A small frameless motor drives the wave generator of a reducer in a powered knee brace, and this part joins the two. Measured up from the wave generator's lower face, the wave generator fills 0 to 11.1 mm with an 8 mm bore and two M3 set screws. An 8 × 16 × 5 bearing sits at 12.1 to 17.1 and must fix the rotor's position endwise. The motor's rotor hub, bored 8.02 mm, is glued to the shaft at 17.1 to 21.8, and a second such bearing at 22.8 to 27.8 must be free to slide. The inner rings are 10.6 mm across. It turns at up to 3,000 rpm with 0.24 N·m, its lower end in grease; 40 a year.

Everything on this shaft has an 8 mm bore, so it is a plain 7.99 mm pin with one collar, turned from stainless 303 bar. The wave generator slides on from below; the bearings and the rotor hub go on from above.

The collar is 1 mm thick and fills the space between wave generator and lower bearing, so it locates both. At 10.4 mm it stays inside the bearing's inner ring and off the seal. The rotor hub, glued on against the same ring, holds the bearing from above. Above it the shaft has no other step, and the upper bearing can slide as the parts warm up.

An M4 thread, 8.5 mm deep in the lower end, takes a screw and washer that draw the wave generator against the collar. The shaft ends 0.2 mm inside the wave generator's face, so the washer presses on that and not on the shaft.

Around the thread, 0.24 N·m makes only 2.6 MPa of shear. The diameter follows from the bores, not from strength.

The part in CadQuery (millimetres):

```python
"""Rotor shaft. The wave generator's lower face, from which the brief measures, lies at z = 51.7 (SPLINE_LOW)."""

import cadquery as cq

PITCHES = {2.5: 0.45, 3: 0.5, 4: 0.7, 5: 0.8, 6: 1}
END_THREAD = 8.5
OUTPUT_FACE = 30.3
SPLINE_WIDTH = 6.5
CUP_LENGTH = 21.4
WAVE_HUB_RISE = 4.6
SPLINE_LOW = OUTPUT_FACE + CUP_LENGTH
SPLINE_TOP = SPLINE_LOW + SPLINE_WIDTH
WAVE_TOP = SPLINE_TOP + WAVE_HUB_RISE
SHAFT_D = 8
SHAFT_COLLAR_D = 10.4
LOWER_BEARING_LOW = WAVE_TOP + 1
UPPER_BEARING_TOP = 79.5
SHAFT_LOW = SPLINE_LOW + 0.2


def cylinder(d, z0, z1):
    return cq.Workplane("XY", origin=(0, 0, z0)).circle(d / 2).extrude(z1 - z0)


def drill_depth(m, depth):
    return depth + 3 * PITCHES[m]


def tapped(body, m, z, depth):
    """A blind thread going up from z, with the tap drill's hole beyond it."""
    thread = cylinder(m, z, z + depth)
    drill = cylinder(m - PITCHES[m], z, z + drill_depth(m, depth))
    return body.cut(thread).cut(drill)


# the lower bearing locates the rotor, and the upper one floats on the shaft
shaft = (
    cylinder(SHAFT_D - 0.01, SHAFT_LOW, UPPER_BEARING_TOP)
    .faces("<Z").edges().chamfer(0.3)
    .faces(">Z").edges().chamfer(0.5)
    .union(cylinder(SHAFT_COLLAR_D, WAVE_TOP, LOWER_BEARING_LOW))
)
shaft = tapped(shaft, 4, SHAFT_LOW, END_THREAD)

result = shaft
```
